Two coaxial shafts in a robot's wrist must be joined so that the wrist can be pushed on blind and pulled off again.

- Rear shaft: involute spline, module 0.5, 27 teeth, 14.5 mm outside, 15 mm long up to its end and full over the last 13 mm. Behind it lies a 12 mm neck.
- Front shaft: 15 mm, starting 1 mm ahead of the rear one. It has a 5 x 5 x 14 key whose middle lies 9 mm from that end and which stands 2 mm proud. The coupling stays on this shaft for good.
- Torque: 14 N m rated, 33 N m peak, reversing, at about 2,100 rpm.
- Room: both shafts run inside another rotating hub of 30 mm bore. The space is free from 23 mm behind the front shaft's end to 18 mm ahead of it.
- Light grease. We need 4,000 a year.

One end has to slide and the other has to stay, so the sleeve has two different bores. The first 17 mm carry the internal spline, which covers all 15 mm of the shaft's teeth. The other 17 mm are a plain bore of 14.985 mm with a keyway. It goes on the front shaft warm and grips it. The keyway is broached through the whole length, so it also crosses the spline: two of the 27 teeth are lost, and two more are cut to less than half. The 23 whole ones are enough: at peak torque they bear 33 / 0.00675 = 4.9 kN on about 23 x 1 x 12 mm, or 18 MPa.

The outside is 26 mm, which leaves 2 mm all round to the hub that turns outside it. The thinnest wall, at the keyway's corners, is then 2.9 mm. At peak torque the key presses with 33 / 0.0075 = 4.4 kN on about 2 x 9 mm, or 245 MPa. 42CrMo4 bears that, where mild steel would not.

The blank is turned. The spline's tooth gaps reach 14.65 mm across, less than the plain bore, so a broach can run out through the front end. The plain bore is ground last.

CAD program (FreeCAD, mm):

```python
"""J6 coupling. z points forward along the shafts, and the front shaft's end lies at z = 1102."""

import math
import FreeCAD as App
import Part
from FreeCAD import Vector


def polar(radius, angle):
    return radius * math.cos(angle), radius * math.sin(angle)


LEAD_IN = 0.5
PRESSURE_ANGLE = 20
KEY_WIDTH, KEY_IN_HUB = 5, 2.3


def shrunk(d):
    """The bore of a hub that goes on warm, over the same diameter as a bearing."""
    return d - (0.03 if d > 20 else 0.015)


def spline_d(module, teeth, modules):
    """The diameter so many modules outside a spline's pitch circle."""
    return module * (teeth + 2 * modules)


MODULE, TEETH = 0.5, 27
START, SPLINE_END, END = 1085, 1102, 1119
OUTER = 26 / 2
SPLINE_BORE = spline_d(MODULE, TEETH, -1) / 2
BORE = shrunk(15) / 2


def turned():
    corners = [
        (SPLINE_BORE + LEAD_IN, START),
        (SPLINE_BORE, START + LEAD_IN),
        (SPLINE_BORE, SPLINE_END - LEAD_IN),
        (SPLINE_BORE + LEAD_IN, SPLINE_END),
        (BORE, SPLINE_END),
        (BORE, END - LEAD_IN),
        (BORE + LEAD_IN, END),
        (OUTER - LEAD_IN, END),
        (OUTER, END - LEAD_IN),
        (OUTER, START + LEAD_IN),
        (OUTER - LEAD_IN, START),
    ]
    points = [Vector(r, 0, z) for r, z in corners]
    profile = Part.Face(Part.makePolygon(points + points[:1]))
    return profile.revolve(Vector(0, 0, 0), Vector(0, 0, 1), 360)


def spline_path(module, teeth):
    """The outline of the broach for a splined hub."""
    gap = tooth_gap(module, teeth)
    gaps = []
    for k in range(teeth):
        turn = App.Rotation(Vector(0, 0, 1), (k + 0.5) * 360 / teeth)
        gaps.append([turn.multVec(p) for p in gap])
    edges = []
    for points, following in zip(gaps, gaps[1:] + gaps[:1]):
        edges.append(Part.Arc(*points[:3]).toShape())
        for a, b in zip(points[2:5], points[3:6]):
            edges.append(Part.makeLine(a, b))
        edges.append(Part.Arc(*points[5:]).toShape())
        edges.append(Part.makeLine(points[-1], following[0]))
    return Part.Wire(edges)


def tooth_gap(module, teeth):
    """The path of one gap between involute teeth, about the x axis."""
    pitch, angle = module * teeth / 2, math.radians(PRESSURE_ANGLE)
    base, root, tip = pitch * math.cos(angle), pitch - 1.25 * module, pitch + 1.15 * module

    def flank(radius):
        roll = math.acos(base / radius)
        return polar(radius, math.pi * module / (4 * pitch) + math.tan(roll) - roll - math.tan(angle) + angle)

    # the flank runs straight to the root from the base circle
    side = [flank(r) for r in (base, base + 0.4 * (tip - base), tip)]
    foot = (side[0][0] * root / base, side[0][1] * root / base)
    half = [foot] + side
    return [Vector(x, -y, 0) for x, y in half[::-1]] + [Vector(x, y, 0) for x, y in half]


hub = turned()

broach = Part.Face(spline_path(MODULE, TEETH)).extrude(Vector(0, 0, SPLINE_END - START))
broach.translate(Vector(0, 0, START))
hub = hub.cut(broach)

keyway = Part.makeBox(BORE + KEY_IN_HUB, KEY_WIDTH, END - START, Vector(0, -KEY_WIDTH / 2, START))
hub = hub.cut(keyway)

result = hub
Part.show(result)
```
